One of the two side plates of an upright on a heat press; it stands on a 70 mm high rail and holds the hinge of the pressing arm and the pivot of the closing lever. Measured from the hinge axis (12 mm pin), the lever pivot (12 mm pin) is 36.4 mm forward and 213.9 mm up, a strut pin (10 mm) is 68.6 mm back and 175.5 mm up, and the rail's top is 40 mm down. Another 10 mm pin must come out sideways 68.6 mm back and 25 mm down. A switch plate takes two M4 screws 32.9 mm down, at 4.6 mm forward and 9.4 mm back, and an earth lead takes one 35 mm back and 22 mm down. The lever pushes 2.35 kN rearward, about 20° upward. The opened head's rear edge comes within 27 mm in front of the hinge axis, 101 mm up. We need 1,000 a year.

The lever's push bends the plate backwards, most at the hinge. I make it 125 mm wide there, in 4 mm S235. About 538 N m on 8,240 mm³, taken through the hinge hole, gives 65 MPa, and the upward pull adds 2 MPa, well under yield.

The front edge stands 20 mm ahead of the hinge, so the head's rear edge clears it by 7 mm. Above that, only the top reaches further forward, as a nose with 15 mm of metal round the lever pivot's centre. The foot laps 40 mm down the rail's side for welding, and a toe lengthens that weld forward.

Pin holes are 12.2 and 10.2 mm. A 14 mm hole lets the lower pin out. The three M4 threads are cut straight into the plate, and the switch screws lie 7 mm above the rail, so their ends stay clear of it.

The outline is laser cut, with 12 mm corners at the front and 5 mm at the back, and the plate is powder coated after welding. The three threads are masked for that, and so is a 12 mm circle round the earth screw on the side where its lug lies: coating there would insulate the earth lead from the frame.

CAD program (CadQuery, mm):

```python
"""Switch cheek, seen from the side: x runs rearward and y up from the floor, with the hinge axis at (385, 130)."""

from math import asin, cos, degrees, radians, sin
import cadquery as cq

FOOT_H = 20
RAIL_TUBE = (70, 70, 4, 6)
RAIL_TOP = FOOT_H + RAIL_TUBE[1]
ARM_Z = 220
LEVER_L = 235
LEVER_SLOPE = 22
LINK_L = 105
PAST_CENTRE = 2
PIN_HOLE = 12.2
HINGE = cq.Vector(385, 130)
TAIL_L, TAIL_R, TAIL_ACCESS = 73, 15, 14
UPRIGHT_T = 4
UPRIGHT_FRONT = 365
UPRIGHT_BACK = 490
UPRIGHT_NOSE = 15
WEB_TOP = 326


def polar(length, angle):
    return cq.Vector(length * cos(radians(angle)), length * sin(radians(angle)))


PIN = cq.Vector(32, ARM_Z)
KNEE = PIN + polar(LINK_L, LEVER_SLOPE - PAST_CENTRE)
PIVOT = KNEE + polar(LEVER_L, LEVER_SLOPE)
TAIL_OPEN = HINGE + polar(TAIL_L, -degrees(asin((HINGE.y - RAIL_TOP - TAIL_R) / TAIL_L)))  # the lower pin with the arm open: the arm's tail, which holds it, then rests on the rail
STRUT_FREE = 204
STRUT_HOLE = 10.2
STRUT_SPARE = 3.5  # stroke left at the open stop, so that the arm's tail lands on the rail before a short strut tops out; 5 is left when shut
STRUT_TOP = TAIL_OPEN + cq.Vector(0, STRUT_FREE - STRUT_SPARE)
FRAME_EARTH = cq.Vector(420, 108)
SWITCH_AT = cq.Vector(355.4, 93.1)
SWITCH_SLOTS = ((25, 4), (39, 4))
CHEEK_HOLES = [(HINGE, PIN_HOLE), (PIVOT, PIN_HOLE), (STRUT_TOP, STRUT_HOLE)]
CHEEK_TAPS = [*[SWITCH_AT + cq.Vector(*slot) for slot in SWITCH_SLOTS], FRAME_EARTH]

foot, toe, nose, top = RAIL_TOP - 40, UPRIGHT_FRONT - 37, PIVOT.x - UPRIGHT_NOSE, PIVOT.y + UPRIGHT_NOSE
cheek = (
    cq.Workplane("XY", origin=(0, 0, UPRIGHT_T / 2))
    .polyline([(toe, foot), (UPRIGHT_BACK, foot), (UPRIGHT_BACK, WEB_TOP + 1), (PIVOT.x + 4, top), (nose, top), (nose, PIVOT.y - 10),
               (UPRIGHT_FRONT, PIVOT.y - 75), (UPRIGHT_FRONT, RAIL_TOP + 24), (toe, RAIL_TOP - 6)])
    .close()
    .extrude(-UPRIGHT_T)
)
cheek = cheek.edges("|Z").filter(lambda e: e.Center().x < UPRIGHT_BACK - 0.01 and e.Center().y > foot + 0.01).fillet(12)
cheek = cheek.edges("|Z").edges(">X").fillet(5)
cheek = cheek.pushPoints([TAIL_OPEN]).hole(TAIL_ACCESS)  # the tail pin comes out through it
for point, d in CHEEK_HOLES:
    cheek = cheek.pushPoints([point]).hole(d)
cheek = cheek.pushPoints(CHEEK_TAPS).hole(4)

result = cheek
```
